This cap closes a pair of gear selectors from above and keeps their shafts in open saddles; 100,000 a year. Datum: the selector shaft's axis midway between the two selectors; x along the shaft, y rearward, z up.

- Two rocking carriers, 32 mm across, fill x = ±9.2. They must stay in view.
- Shaft bushes of 4.6 mm lie in saddles at x = ±20.5 to 22.1.
- At the end toward the console's middle, the worm wheel's hub turns with the shaft from 22.8 mm outward. It is 5.7 mm across.
- A 2 mm axle lies at y = -12, in saddles at x = ±9.6 to 12.4. Gears lift it with up to 46 N.
- Crown gears reach 7.7 mm (9.8 beyond x = ±11.4) above the shaft at y = -15.7 to -18.3.
- Chassis bosses with 1.8 mm pilots: (±13, 19), top at z = 0, and (0, -22.6), top at z = 5.
- The console cover leaves 9.9 mm above the shaft ahead of y = -12.6 (-11.7 beyond x = ±20).

Children handle it.

The cap has to hold down an axle near its front edge and leave its middle open. I mould it in ABS as two half-drums of 16.2 mm radius with 1.4 mm walls, either side of a 19.3 mm window for the carriers. A rear flange joins them and takes two screws.

Those two alone would leave the axle's 46 N on a lever of 31 mm. So a bridge crosses in front, 0.4 mm above the crown gears, and drops to a third screw at y = -22.6. That screw takes about three quarters of the lift.

A flat bridge would be too weak for that. Its arms, 3.7 by 1.5 mm, each carry 17 N some 7 mm out from the screw's well. That would bend them to about 86 MPa, or 43 if the ribs held their far ends rigid, and ABS yields near 40. So each arm has a rib underneath, 2 mm wide from y = -18 to -16. Its lower edge keeps 0.4 mm off the crown gears (8.1 mm radius about x = ±10.6, z = 0) and meets the well at z = 5. The stress then falls to about 29 MPa, at x = ±7.5, where the rib is only 0.6 mm deep.

Ribs inside come down to 0.1 mm above the axle and 0.25 mm above the bushes, so they keep the shafts in without clamping them. The end discs run on below the shaft, with a 6.6 mm notch that passes over it as the cap is lowered. The notch is centred on the axis and clears the top of the worm wheel's hub by 0.45 mm. The bushes can rise 0.25 mm, so with the notch 0.4 mm lower, and only 0.05 mm left, the hub would rub on the disc. Side cores form the shallow fields between the ribs on the ends.

CAD program (build123d, mm):

```python
"""Selector cap. About the middle of a pair of carriers."""

import math
from build123d import *

WALL = 1.6
DRAFT = 0.6  # degrees
TAPER = math.tan(math.radians(DRAFT))
GAP = 0.2  # between faces that run on each other
DOWEL = 2
CLEAR = 2.5
WELL = 5.2
JOURNAL = 4.6  # necks of pinions and bushes


def polar(radius, angle, centre=(0, 0)):
    return centre[0] + radius * math.cos(math.radians(angle)), centre[1] + radius * math.sin(math.radians(angle))


def heading(a, b):
    return math.degrees(math.atan2(b[1] - a[1], b[0] - a[0]))


SELECTOR_Z = 28.5
CARRIER_R = 16
CARRIER_END = 9.2
INNER_RIB, OUTER_RIB = (9.6, 12.4), (20.5, 22.1)
OUTPUT_OFFSET = 12
CAP_SCREWS, CAP_FRONT_SCREW, CAP_BRIDGE_Z = [(-13, 19), (13, 19)], (0, -22.6), 5  # from the middle of a pair
SADDLE_TOP, PIN_SADDLE_TOP = SELECTOR_Z + JOURNAL / 2 + GAP, SELECTOR_Z + DOWEL / 2 + 0.05


def disc(d, *places):
    with BuildSketch() as sketch:
        with Locations(*(places or [(0, 0)])):
            Circle(d / 2)
    return sketch.sketch


def rect(x0, y0, x1, y1, radius=0):
    (x0, x1), (y0, y1) = sorted((x0, x1)), sorted((y0, y1))
    return outline((x0, y0, radius), (x1, y0, radius), (x1, y1, radius), (x0, y1, radius))


def outline(*points):
    """A polygon; a third number rounds that corner."""
    area = sum(a[0] * b[1] - b[0] * a[1] for a, b in zip(points, [*points[1:], points[0]]))
    with BuildSketch() as sketch:
        Polygon(*[point[:2] for point in (points if area > 0 else points[::-1])], align=None)
        for radius in {point[2] for point in points if len(point) > 2 and point[2]}:
            spots = [point[:2] for point in points if point[2:] == (radius,)]
            fillet([v for v in sketch.vertices() if any(math.dist((v.X, v.Y), spot) < 1e-4 for spot in spots)], radius)
    return sketch.sketch


def left_right(*points):
    """An outline from its right half."""
    return outline(*points, *[(-x, *rest) for x, *rest in reversed(points) if x])


def slot(a, b, d, end_d=None):
    """Round ends about a and b, joined by tangents."""
    r0, r1, way = d / 2, (end_d or d) / 2, heading(a, b)
    side = math.degrees(math.acos((r0 - r1) / math.dist(a, b)))
    with BuildSketch() as sketch:
        with BuildLine():
            ThreePointArc(polar(r0, way + side, a), polar(-r0, way, a), polar(r0, way - side, a))
            Line(polar(r0, way - side, a), polar(r1, way - side, b))
            ThreePointArc(polar(r1, way - side, b), polar(r1, way, b), polar(r1, way + side, b))
            Line(polar(r1, way + side, b), polar(r0, way + side, a))
        make_face()
    return sketch.sketch


def saddle(d, at, way=1):
    """A half-round seat with drafted sides, open upward (1) or downward (-1)."""
    return slot(at, (at[0], at[1] + way * 40), d, d + 1.2)


def arc(r0, r1, start, end):
    with BuildSketch() as sketch:
        with BuildLine():
            for radius in (r0, r1):
                ThreePointArc(polar(radius, start), polar(radius, (start + end) / 2), polar(radius, end))
            for angle in (start, end):
                Line(polar(r0, angle), polar(r1, angle))
        make_face()
    return sketch.sketch


def prism(sketch, z0, z1, taper=DRAFT):
    """The sketch at z0, drawn out to z1 and narrowing on the way."""
    way = 1 if z1 > z0 else -1
    solids = extrude(Pos(0, 0, z0) * sketch, abs(z1 - z0), dir=(0, 0, way), mode=Mode.PRIVATE).solids()
    if taper:
        sides = lambda solid: [face for face in solid.faces() if abs(face.normal_at().Z) < 0.5]
        solids = [solid.draft(sides(solid), Plane((0, 0, z0), z_dir=(0, 0, way)), taper) for solid in solids]
    return Part(solids)


def pad(sketch, z0, z1, taper=DRAFT):
    add(prism(sketch, z0, z1, taper))


def pocket(sketch, z0, z1, taper=DRAFT):
    cut(prism(sketch, z0, z1, taper))


def plate(sketch, z0, z1):
    """Teeth and walls to 3 mm, which need no draft."""
    pad(sketch, z0, z1, 0)


def hole(sketch, z0, z1):
    pocket(sketch, z0, z1, 0)


def ribs(rectangles, z0, z1):
    """Ribs that have the given outlines at their free edge z1."""
    grow = abs(z1 - z0) * TAPER
    sketches = [rect(min(x0, x1) - grow, min(y0, y1) - grow, max(x0, x1) + grow, max(y0, y1) + grow) for x0, y0, x1, y1 in rectangles]
    return prism(Sketch() + sketches, z0, z1)


def cut(*solids):
    add(list(solids), mode=Mode.SUBTRACT)


def along_x(sketch, x0, x1, taper=0):
    """A sketch in (y, z), drawn out along x."""
    return Plane.YZ * prism(sketch, x0, x1, taper)


def along_y(sketch, y0, y1, taper=0):
    """A sketch in (x, z), drawn out along y."""
    return Plane.XZ * prism(sketch, -y0, -y1, taper)


def turned(*points):
    """A profile in (radius, z), revolved about z."""
    return revolve(Plane.XZ * outline(*points), Axis.Z, mode=Mode.PRIVATE)


def flute_pins(side):
    """Side core for the fields between the radial ribs on a selector cap's end."""
    return [along_x(arc(5.4, 9.4, angle - 11, angle + 11), side * 24.6, side * 60) for angle in range(-30, 240, 30)]


front, end = -OUTPUT_OFFSET + 0.7, 25
drum = lambda i: Rot(0, 90, 0) * turned((0, i - end - 0.35), (11.5 - i / 2, i - end), (CARRIER_R + GAP - i, i / 3 - 19),
        (CARRIER_R + GAP - i, 19 - i / 3), (11.5 - i / 2, end - i), (0, end + 0.35 - i))
closers = lambda rib, y0, y1, z: ribs([(out * rib[0] + out * 0.15, y0, out * rib[1] - out * 0.15, y1) for out in (1, -1)], 17, z)
well = lambda d: slot(CAP_FRONT_SCREW, (0, -19.5), d)
with BuildPart() as cap:
    add(drum(0) & prism(rect(-30, front, 30, 30), 0, 20))
    cut(drum(1.4))
    pocket(rect(-CARRIER_END - 0.45, -20, CARRIER_END + 0.45, 20), 20, -1)
    plate(left_right((17.3, 15.2), (16.8, 22.5, 3)) - rect(-CARRIER_END - 0.45, 10, CARRIER_END + 0.45, 16.6), 0, WALL)
    hole(disc(CLEAR, *CAP_SCREWS), 0, WALL)
    inside = drum(0.7) + prism(rect(-23, -19, 23, -6), 0, 9.6, 0)
    add([closers(INNER_RIB, -15.3, -7.4, PIN_SADDLE_TOP - SELECTOR_Z + 0.05) & inside, closers(OUTER_RIB, -4, 4, SADDLE_TOP - SELECTOR_Z + 0.05) & inside])
    # A bridge over the rear crowns takes the third screw, against the lift of the gears
    plate(rect(-11.2, -18, 11.2, -14.3), 8.1, 9.6)
    # A rib under each arm stiffens it, and keeps 0.4 off the crowns
    add(prism(rect(-9, -18, 9, -16), 8.1, CAP_BRIDGE_Z) & along_y(rect(-10, 0, 10, 10) - disc(16.2, (-10.6, 0), (10.6, 0)), -20, -14))
    pad(well(7.4), 9.6, CAP_BRIDGE_Z)
    hole(well(WELL - 0.4), 9.6, CAP_BRIDGE_Z + WALL)
    hole(disc(CLEAR, CAP_FRONT_SCREW), CAP_BRIDGE_Z, CAP_BRIDGE_Z + WALL)
    for out in (1, -1):  # the end discs run on below the shaft
        add(prism(rect(out * (end - 1.3), -12, out * (end - 0.05), 12), 0, -12) & along_x(disc(21.6), -30, 30))
        pad(rect(out * 14 - 2, -4, out * 14 + 2, 0), 15.2, 17.2)
    cut(*[along_x(saddle(6.6, (0, 0), -1), out * 22.4, out * 30) for out in (1, -1)], *flute_pins(1), *flute_pins(-1))

result = cap.part
```
